Design the holder of one underwater fin drive; we need forty a year. Datum: the swing axis X, where the fin's ray crosses it; Z is up.

- Rail above, face at z = 14, edges at y = ±20: M3 threads at x 5.5, y ±15.5; 3 mm dowel at x 17, y 10.
- Servo: case y -10.1 to 30.3, z ±10. Its 2.5 mm ears have their back at x = 19.6, with holes at y -14.65 and 34.85, z ±5, for 2.9 x 9.5 tapping screws.
- Bush on the axis: 8 mm, 3 mm long, its 1 mm flange ending at x = -3.6.
- Hub, x ±3, with lobes of 4.5 mm radius at y ±7: stop it at 45° each way against 1 N m.
- Cable connector along X at y -25, z 8.8: 6 mm nose, 2 mm between shoulder and nut.
- Leads, 2.2 mm thick, run along X beside the rail, above z = 14, in a channel from y = -26 to -20 that is open below: keep them in.
- The next servo starts at x = -8.7.

One piece holds both servo and bush, so their alignment does not depend on the rail. Forty a year of this shape suits printing: solid ABS, foot on the bed, with the foot's holes and the bush's seat cut afterwards in a jig.

- The foot is 3.5 mm thick and clears the servo by 0.5 mm.
- Two posts carry the ears. They are 7 mm thick, which is what a 9.5 mm screw has left after the ear.
- The bearing wall is 3 mm thick, like the bush's barrel, and ends at x = -7.6, 1.1 mm short of the next servo. It widens from 14 to 22 mm toward the foot.
- The stop is a block with two round seats that match the hub's lobes. One lobe presses with at least 1 N m/7 mm = 143 N, so it should meet a surface and not an edge.
- A 1.6 mm lug holds the connector captive with 0.4 mm of play. It reaches up to z = 14 across the whole mouth of the channel, so it also keeps the leads in.

CAD program (OpenSCAD, mm):

```openscad
// Servo bracket.

$fn = 96;

M3_CLEAR = 3.4;
TAPPING_PILOT = 2.3;
STOP = 45;
RAIL_W = 40;
SERVO_L = 40.4;
SERVO_W = 20;
SERVO_UP = 10;
SERVO_AXIS = 10.1;
EAR_T = 2.5;
EAR_PITCH = [49.5, 10];
COLLAR_H = 1.6;
SPLINE_H = 3.8;
SERVO_MID = SERVO_AXIS - SERVO_L / 2;
SPLINE_TOP = SERVO_UP + COLLAR_H + SPLINE_H;
HORN_WEB = 1.2;
HORN_PCD = 14;
HUB_T = 6;
HUB_LOBE_R = 4.5;
BUSH_OD = 8;
BUSH_L = 4;
BUSH_FLANGE_T = 1;
END_PLAY = 0.6;  // between the hub and the bush's flange
EAR_X = HUB_T / 2 + HORN_WEB + SPLINE_TOP;  // back of the servo's ears
WALL_X = -HUB_T / 2 - END_PLAY - BUSH_FLANGE_T;  // inner face of the bearing wall
WALL_T = BUSH_L - BUSH_FLANGE_T;
WALL_R = 7;
WALL_FOOT = 22;
FOOT_Z = SERVO_W / 2 + 0.5;  // from the axis up to the bracket's foot
FOOT_T = 3.5;
FOOT_END = 22;
FOOT_R = 2;
POST_T = 7;
POST_W = 8;
POST_GAP = 0.5;
POST_R = 3;
STOP_Z = 8.5;  // the block whose two seats take the hub's lobes
STOP_W = 13;
LUG_Y = -25;  // holds the servo's connector, and the leads in their channel
LUG_R = 5.2;
LUG_T = 1.6;
LUG_HOLE = 6.4;
POST_X = EAR_X - EAR_T - POST_T;
LUG_X = POST_X + POST_T - LUG_T;
LUG_Z = FOOT_Z + FOOT_T - LUG_R;
POST_Y = [for (s = [-1, 1]) -SERVO_MID + s * (SERVO_L / 2 + POST_GAP + POST_W / 2)];
EAR_HOLES = [for (i = [-1, 1], j = [-1, 1]) [-SERVO_MID + i * EAR_PITCH[0] / 2, j * EAR_PITCH[1] / 2]];
FOOT_SCREWS = [[5.5, -15.5], [5.5, 15.5]];
DOWEL_AT = [17, 10];
DOWEL_FREE = 3.2;

near = -RAIL_W / 2;
far = POST_Y[1] + POST_W / 2;
eps = 0.01;

// extrudes a profile drawn in y and z along +x
module extrude_x(x, t) {
    translate([x, 0, 0]) rotate([90, 0, 90]) linear_extrude(t) children();
}

module foot() {
    difference() {
        translate([0, 0, FOOT_Z]) linear_extrude(FOOT_T)
            offset(r = FOOT_R) offset(delta = -FOOT_R)
                polygon([
                    [WALL_X - WALL_T, near],
                    [FOOT_END, near],
                    [FOOT_END, far],
                    [POST_X - FOOT_R, far],
                    [WALL_X - WALL_T, RAIL_W / 2]
                ]);
        translate([0, 0, FOOT_Z - eps]) {
            for (p = FOOT_SCREWS)
                translate(p) cylinder(d = M3_CLEAR, h = FOOT_T + 2 * eps);
            translate(DOWEL_AT) cylinder(d = DOWEL_FREE, h = FOOT_T + 2 * eps);
        }
    }
}

// posts for the servo's ears
module posts() {
    extrude_x(POST_X, POST_T) difference() {
        for (y = POST_Y)
            hull() {
                for (s = [-1, 1])
                    translate([y + s * (POST_W / 2 - POST_R), -SERVO_W / 2 + POST_R]) circle(POST_R);
                translate([y - POST_W / 2, 0]) square([POST_W, FOOT_Z + eps]);
            }
        for (p = EAR_HOLES)
            translate(p) circle(d = TAPPING_PILOT);
    }
}

// lug for the connector
module lug() {
    extrude_x(LUG_X, LUG_T) translate([LUG_Y, LUG_Z]) difference() {
        union() {
            circle(LUG_R);
            translate([-LUG_R, 0]) square([2 * LUG_R, LUG_R]);
            translate([0, -LUG_R]) square([POST_Y[0] - LUG_Y - POST_W / 4, 2 * LUG_R]);
        }
        circle(d = LUG_HOLE);
    }
}

// wall for the bush
module wall() {
    extrude_x(WALL_X - WALL_T, WALL_T) difference() {
        union() {
            polygon([
                [-WALL_R, 0],
                [WALL_R, 0],
                [WALL_FOOT / 2, FOOT_Z],
                [WALL_FOOT / 2, FOOT_Z + eps],
                [-WALL_FOOT / 2, FOOT_Z + eps],
                [-WALL_FOOT / 2, FOOT_Z]
            ]);
            circle(WALL_R);
        }
        circle(d = BUSH_OD);
    }
}

// stop
module stop() {
    extrude_x(WALL_X - eps, HUB_T / 2 - END_PLAY - WALL_X + eps) difference() {
        translate([-STOP_W / 2, STOP_Z]) square([STOP_W, FOOT_Z - STOP_Z + eps]);
        for (angle = [STOP, 180 - STOP])
            rotate(angle) translate([HORN_PCD / 2, 0]) circle(HUB_LOBE_R);
    }
}

union() {
    foot();
    posts();
    lug();
    wall();
    stop();
}
```
